The mop of a robot vacuum has a flat water tank. You have its lower half; the cover is ABS and the joint must be watertight for good. Output: 60,000 a year.

Datum: floor under the body's centre, x forward, z up.

- Cover: underside at z = 12. Outline: an arc of radius 118 behind x = −46, and a nose ±72 wide reaching x = 8.
- Cloth: top face at z = 2. It hangs on three strips of foam-backed hook tape, 5 × 100 and 3 thick, at x = 1, −56 and −94. Squeeze these by 0.5 mm.
- Wick: a felt comb standing on your floor at x = −20. Four teeth, 3 × 3, at y = ±12 and ±36, reach through to the cloth and alone set the flow.

Hold at least 80 mL, tap water only. The cover must not sag when the tank is gripped.

Only 10 mm lies between cloth and cover, so every millimetre of floor costs water. Walls and floor are 2 mm ABS, moulded, and can be welded to the ABS cover. With its underside at z = 3.7 the tank is 6.3 mm deep inside: 17,900 mm² × 6.3 mm = 113 mL, or about 100 mL after ribs and the cover's fittings.

The wick's slots are 2.6 mm square at the outside and squeeze the 3 mm teeth, so water passes through the felt and not round it. They widen inward by 10° a side, which lets the teeth be pushed in from above.

Each hook strip lies in a recess 0.8 mm deep. That leaves 2.5 mm for 3 mm of tape, the squeeze asked for, and 1.2 mm of floor above.

Six ribs, 1.5 mm thick, rise to the cover. They carry it and calm the water.

The part in build123d (millimetres):

```python
"""Tank base."""

from build123d import *

DRAFT = 1
BASE_Z = 14
TANK_Z, TANK_WALL, TANK_R, TANK_STEP, TANK_NOSE = 3.7, 2, 118, -46, (8, 72)
HOOK_X, HOOK, HOOK_RECESS = (1, -56, -94), (5, 100, 3), 0.8
WICK_AT = (-20, 0)
DRIP_Y = (-36, -12, 12, 36)
DRIP_SLOT = 2.6
DRIP_TAPER = 10
TANK_RIBS = [(-60, 8, 92), (-75, 8, 80), (-36, 8, 62)]  # x, from y, to y; they carry the top and calm the water


def outline(points, radius=0):
    """A polygon; a point's third number, or else radius, rounds its corner."""
    area = sum(a[0] * b[1] - b[0] * a[1] for a, b in zip(points, points[1:] + points[:1]))
    with BuildSketch() as sketch:
        Polygon(*[p[:2] for p in (points if area > 0 else points[::-1])], align=None)
        for p in points:
            if r := (p[2] if len(p) > 2 else radius):
                fillet(sketch.vertices().sort_by_distance((*p[:2], 0))[0], r)
    return sketch.face()


def rect(x0, x1, y0, y1, radius=0):
    return outline([(x0, y0), (x1, y0), (x1, y1), (x0, y1)], radius)


def centred(length, width, radius=0, at=(0, 0)):
    return rect(at[0] - length / 2, at[0] + length / 2, at[1] - width / 2, at[1] + width / 2, radius)


def prisms(faces, z0, z1, draft=0, plane=Plane.XY):
    """Outlines drawn out from z0 to z1 over the plane; the draft narrows them on the way."""
    solids = []
    for face in faces if isinstance(faces, list) else [faces]:
        solid = Solid.extrude(face.moved(Pos(0, 0, z0)), (0, 0, z1 - z0))
        if draft:
            walls = [f for f in solid.faces() if abs(f.normal_at().Z) < 0.5]
            solid = solid.draft(walls, Plane((0, 0, z0), z_dir=(0, 0, z1 - z0)), draft)
        solids.append(solid.moved(plane.location))
    return solids


def pad(faces, z0, z1, draft=0, plane=Plane.XY):
    add(prisms(faces, z0, z1, draft, plane))


def pocket(faces, z0, z1, draft=0, plane=Plane.XY):
    add(prisms(faces, z0, z1, draft, plane), mode=Mode.SUBTRACT)


def both_sides(faces):
    faces = faces if isinstance(faces, list) else [faces]
    return faces + [f.mirror(Plane.XZ) for f in faces]


def tank_outline(inset=0.0):
    x, y = TANK_NOSE
    with BuildSketch() as sketch:
        Circle(TANK_R - inset)
        add(rect(TANK_STEP - inset, 130, -130, 130), mode=Mode.SUBTRACT)
        add(rect(TANK_STEP - 10, x - inset, inset - y, y - inset))
        fillet([v for v in sketch.vertices() if abs(v.Y) > y + 1 or v.X > 0], 8 - inset)
        fillet([v for v in sketch.vertices() if abs(v.Y) < y + 1 and -60 < v.X < -20], 4 + inset)
    return sketch.face()


floor, top = TANK_Z + TANK_WALL, BASE_Z - TANK_WALL
with BuildPart() as tub:
    pad(tank_outline(), top, TANK_Z, DRAFT)
    pocket(tank_outline(TANK_WALL), top, floor, DRAFT)
    pad(both_sides([rect(x - 0.75, x + 0.75, y0, y1) for x, y0, y1 in TANK_RIBS]), floor, top, DRAFT)
    pocket([centred(DRIP_SLOT, DRIP_SLOT, at=(WICK_AT[0], y)) for y in DRIP_Y], TANK_Z, floor, -DRIP_TAPER)
    pocket([centred(HOOK[0] + 0.6, HOOK[1] + 0.6, at=(x, 0)) for x in HOOK_X], TANK_Z, TANK_Z + HOOK_RECESS)

result = tub.part
```
